- Keeps spray and grit off a router's spindle body, hoses and leads. It travels up and down with the Z slide.
- Datum: the slide's front face and foot. The slide is 186 mm wide and 43 mm thick, with M5 threads in its side edges.
- Inside: the spindle clamps reach 176 mm forward of the face.
- Outside: a fixed head cover, 219 mm wide inside, its front 208 mm forward of the face.
- Between cover and slide: a fixed rib on each side, its inner face 97.5 mm from the slide's middle, starting 30 mm behind the face. The left rib carries a fixed switch dog, 98.5 mm from the middle, which reaches from the rib to 42 mm forward of the face. The shield runs past all three, and its left screws run past the dog.
- With the slide at its lowest, the cover's front edge is 680 mm above the slide's foot. The shield must still overlap it.
- In that position the slide's edges are free for a tool up to 620 mm above the foot, and only within 20 mm behind the face. The shield must come off there, with the cover in place.
- Wet, abrasive, wiped daily; only spray and hand loads.
- 60 a year.

Spray reaches this part all day, so it is 1.5 mm 304, laser cut and folded into an open-backed hood. Paint would soon be scoured through.

The inside width is 186 mm, so the sides lie flat on the slide's edges and need no brackets. Their outer faces, 94.5 mm from the middle, pass the ribs with 3 mm to spare and the dog with 4 mm. The front stands 185 mm out, 7.5 mm clear of the clamps and 23 mm clear of the head cover. Two 26 mm chamfers replace the square front corners; the four 45° folds stiffen the sheet.

The height is 700 mm. At the lowest position the top is still 20 mm above the cover's front edge, so no gap opens.

Three screws a side sit 10 mm behind the slide's face, at 240, 390 and 540 mm. They must be M5 button heads without washers: 2.75 mm high, they pass the dog with 1.25 mm to spare, where a 5 mm cap head would strike it. All six lie inside the free zone when the slide is down, so the shield comes off with the cover in place: down a little more than 20 mm, then forward.

The part in CadQuery (millimetres):

```python
"""Spindle shield."""

import cadquery as cq


def row(count, pitch, middle=0):
    return [middle + (k - (count - 1) / 2) * pitch for k in range(count)]


CLEAR = {3: 3.4, 4: 4.5, 5: 5.5, 6: 6.6, 8: 9, 10: 11, 12: 13.5}
SHEET_T = 1.5
SLIDE_W = 186
SHIELD_FRONT, SHIELD_CHAMFER, SHIELD_BACK, SHIELD_H = -185, 26, 34, 700
SHIELD_SCREWS = [(10, z) for z in row(3, 150, 390)]  # with the slide run down, all of them come out below the head cover


def mirrored(half):
    """A symmetric outline from its right half."""
    return half + [(-x, y) for x, y in half[::-1]]


half, c = SLIDE_W / 2 + SHEET_T, SHIELD_CHAMFER


def outline(back):
    """The outside of the shield, closed across the back."""
    corners = mirrored([(-half, back), (-half, SHIELD_FRONT + c), (c - half, SHIELD_FRONT)])
    return cq.Workplane("XY").polyline(corners).close()


# the bends have an inside radius of one sheet thickness
outside = outline(SHIELD_BACK).extrude(SHIELD_H).edges("|Z and (not >Y)").fillet(2 * SHEET_T)
inside = (
    outline(SHIELD_BACK + SHEET_T)
    .offset2D(-SHEET_T)
    .extrude(SHIELD_H)
    .edges("|Z and (not >Y)")
    .fillet(SHEET_T)
)
screws = cq.Workplane("YZ").pushPoints(SHIELD_SCREWS).circle(CLEAR[5] / 2).extrude(2 * half, both=True)

shield = outside.cut(inside).cut(screws)

result = shield
```
